A toy robot looks for walls with two infrared lamps and two receivers in a row on one board. This piece gives each its own view ahead and stops light from passing between them inside the robot.

Datum: the middle of the row, on the board's front face. The four devices sit at 4 and 12 mm to each side. The board ends 1.6 mm below the row. Under it, past a 0.2 mm slit, comes the edge of the robot's white floor, 0.1 mm behind this piece. The cover ahead has a 2 mm wall, whose outer skin is an arc of 17.5 mm radius about a line 12.5 mm above the row and 5.5 mm behind the board. Its window is 32.9 mm wide and runs from 3.6 mm above the row out through its lower edge. The piece must end flush with that skin and must not fall out of the window. It carries no load beyond a poking finger. Indoor use; 5,000 a year.

Stray light is the problem, so I use a solid dark ABS block with four separate bores instead of a thin mask. Each bore is 4.8 mm at the board and opens to 5 mm ahead, which is also its draft. At least 2.9 mm of plastic stays between neighbours. At the back the board alone would not close the bores: each reaches 2.4 mm below the row, so its lowest 0.8 mm would miss the board and face the slit and the white floor, where lamp light could pass to a receiver. So each bore has a sill at its back, 1 mm thick and reaching up to 1.4 mm below the row, where it laps the board by 0.2 mm. A step in the core pin's tip forms it. The devices must stay above it.

The block is 32.6 mm wide, 0.15 mm clear of the window on each side, and its front follows the cover's arc. Its lower edge is flush too: the block is drawn down to 6.2 mm below the row, and the arc trims it, round corners and all. The skin reaches 4.1 mm below the row at the board, so a flat underside at 3.6 mm would stand up to 0.5 mm inside it, and the round corners would leave notches. A flange reaches 1.3 mm farther at each end, behind the cover's wall. The board stands against the back, so the piece is trapped and needs no screws or glue. The mould parts at the flat back, and four core pins form the bores.

The model, in FreeCAD:

```python
"""Sensor surround. x is across, y up and z ahead; the brief's datum lies at (0, -19.8, 10). The nose is the brief's cover."""

import math
import FreeCAD as App
import Part
from FreeCAD import Vector

LEAN = 14
SIN, COS = math.sin(math.radians(LEAN)), math.cos(math.radians(LEAN))
DRAFT = 0.6
GAP = 0.15  # a side, between two pieces that nest
WHEEL_R = 29
FLOOR = 5.5
BRICK = 8
NOSE_HALF, NOSE_FRONT, NOSE_WALL = 26, 22, 2
CHIN_R, NOSE_SEAM = 17.5, 10
CHIN_U = NOSE_FRONT - CHIN_R
CHIN_W = (FLOOR + CHIN_R - WHEEL_R - CHIN_U * SIN) / COS
SURROUND_HALF, SURROUND_TOP, SURROUND_LOW, EYE_W, EYE_D = 16.3, -16.3, -26, -19.8, 4.8  # low enough for the nose's arc to trim the round corners off
SILL_DROP, SILL_T = 1.4, 1  # from the row down to the sills, and their thickness
EYES = [BRICK * (k - 1.5) for k in range(4)]


def slope(angle):
    return math.tan(math.radians(angle))


def rectangle(x0, x1, y0, y1, z):
    corners = [Vector(x0, y0, z), Vector(x1, y0, z), Vector(x1, y1, z), Vector(x0, y1, z)]
    return Part.makePolygon(corners + corners[:1])


def rounded_rectangle(x0, x1, y0, y1, z, r):
    arcs = []
    for x, y, start in ((x1 - r, y1 - r, 0), (x0 + r, y1 - r, 90), (x0 + r, y0 + r, 180), (x1 - r, y0 + r, 270)):
        angles = [math.radians(start + turn) for turn in (0, 45, 90)]
        arcs.append([Vector(x + r * math.cos(a), y + r * math.sin(a), z) for a in angles])
    edges = []
    for arc, following in zip(arcs, arcs[1:] + arcs[:1]):
        edges.append(Part.Arc(*arc).toShape())
        edges.append(Part.LineSegment(arc[-1], following[0]).toShape())
    return Part.Wire(edges)


def block(x0, x1, y0, y1, wide, narrow, r=0):
    """A drafted block that has these sizes at z = wide and narrows toward z = narrow."""
    profiles = []
    for z, less in ((wide, 0), (narrow, slope(DRAFT) * abs(narrow - wide))):
        sides = (x0 + less, x1 - less, y0 + less, y1 - less)
        if r:
            profiles.append(rounded_rectangle(*sides, z, r - less))
        else:
            profiles.append(rectangle(*sides, z))
    return Part.makeLoft(profiles, True, True)


def boss(x, y, root, tip, d):
    """A round post of diameter d at its tip, which widens toward its root."""
    way = math.copysign(1, tip - root)
    height = abs(tip - root)
    return Part.makeCone(d / 2 + slope(DRAFT) * height, d / 2, height, Vector(x, y, root), Vector(0, 0, way))


def nose_body(inset):
    """The round chin of the nose, which is all of it that the surround reaches."""
    return Part.makeCylinder(CHIN_R - inset, 2 * NOSE_HALF, Vector(-NOSE_HALF, CHIN_W, CHIN_U), Vector(1, 0, 0))


surround = block(-SURROUND_HALF, SURROUND_HALF, SURROUND_LOW, SURROUND_TOP, NOSE_SEAM, NOSE_FRONT, 2)
surround = surround.common(nose_body(0))
flange = block(-SURROUND_HALF - 1.3, SURROUND_HALF + 1.3, EYE_W - 1, SURROUND_TOP - 0.6, NOSE_SEAM, NOSE_FRONT)
surround = surround.fuse(flange.common(nose_body(NOSE_WALL + GAP))).removeSplitter()  # behind the nose's wall
for x in EYES:
    surround = surround.cut(boss(x, EYE_W, NOSE_FRONT, NOSE_SEAM, EYE_D))
# one bar makes the sills, which close the bores below the board's edge
sills = block(-SURROUND_HALF + 1, SURROUND_HALF - 1, EYE_W - 3, EYE_W - SILL_DROP, NOSE_SEAM, NOSE_SEAM + SILL_T)

result = surround.fuse(sills).removeSplitter()
Part.show(result)
```
